Closes the top of an instrument's round steel column, where a motor stands just underneath. Heights are from the shell's top edge, angles from the column's x axis.
- The shell is 108 outside and 105 inside.
- Four M3 flat-head screws, 10 long, come through it radially at 27, 117, 207 and 297°, 5 below the edge.
- The motor's square body ends 13.5 below the edge, and fills the shell nearly to its wall.
- A round encoder on the motor rises to 3.5 below the edge. Its furthest point is 39.2 from the axis.
- Drips of solvent must run off the outside.
- The whole machine may be up to 650 high; the shell's edge is at 554.
- It carries no load but a resting hand.
- 25 a year.

The motor sets the inside. A plug 11 mm deep ends 2.5 mm above its body, and a bore of 84 mm passes the encoder with 2.8 mm to spare. The roof's underside is 1.5 mm below the shell's edge, 2 mm over the encoder.

The plug is 104.6 mm across, an easy fit in the shell. Its wall is 10.3 mm thick, so the radial screws find 8 mm of thread. In plastic that length is worth having.

A rim 108 mm across covers the shell's edge and stands only 2.5 mm above it. The top edge is rounded to 2 mm, so a hand meets no corner. The flat-bottomed roof is 5.1 mm thick at the bore's wall and 9 mm at the centre.

The top is a cone that rises 5 mm from the rim to the centre, a slope of about 5°, so drips run off over the rim. A level top would be flat for 104 mm inside its rounded edge, and solvent would stay on it. With the cone the machine is 561.5 mm high, well within 650.

Everything but the screw holes is round, so the cap is turned from black acetal, which needs no coating. The four threads are tapped in a jig.

CAD program (build123d, mm):

```python
"""Column cap."""

import math
from build123d import *

SHEET = 1.5
ARM_SKEW = 18
SHELL_D = 108
SHELL_Z = 234
SHELL_H = 320
SHELL_BORE = SHELL_D - 2 * SHEET
PLUG_D = SHELL_BORE - 0.4
SHELL_SCREW_ANGLES = [45 - ARM_SKEW + 90 * k for k in range(4)]
CAP_SCREW_Z = 549
CAP_T = 2.5
CAP_RISE = 5  # from the rim to the centre, so that drips run off
CAP_R = 2
CAP_PLUG_H = 11
CAP_BORE = 84


def polar(radius, angle):
    return radius * math.cos(math.radians(angle)), radius * math.sin(math.radians(angle))


def facing(point, way):
    """A place whose z points along way."""
    return Plane(origin=point, z_dir=way).location


HIGH = (Align.CENTER, Align.CENTER, Align.MAX)


def half_section(*points):
    """The (radius, height) outline of a turned piece."""
    with BuildSketch(Plane.XZ) as section:
        Polygon(*points, align=None)
    return section.sketch


def sunk(d, depth):
    """A plain hole at the current places."""
    Cylinder(d / 2, depth, align=HIGH, mode=Mode.SUBTRACT)


def radial(radius, z):
    """Point and outward direction of the four screws round the shell."""
    return [((*polar(radius, a), z), (*polar(1, a), 0)) for a in SHELL_SCREW_ANGLES]


CAP_PROFILE = [(PLUG_D / 2 - 1, -CAP_PLUG_H), (PLUG_D / 2, 1 - CAP_PLUG_H), (PLUG_D / 2, 0), (SHELL_D / 2, 0), (SHELL_D / 2, CAP_T)]
CAP_ROOF = -1.5

with BuildPart() as cap:
    revolve(half_section((0, CAP_ROOF), (CAP_BORE / 2, CAP_ROOF), (CAP_BORE / 2, -CAP_PLUG_H), *CAP_PROFILE, (0, CAP_T + CAP_RISE)), Axis.Z)
    fillet(cap.edges().filter_by(GeomType.CIRCLE).group_by(Axis.Z)[-1], CAP_R)  # the rim
    with Locations(*(facing(*hole) for hole in radial(PLUG_D / 2, CAP_SCREW_Z - SHELL_Z - SHELL_H))):
        sunk(3, 14)

result = cap.part
```
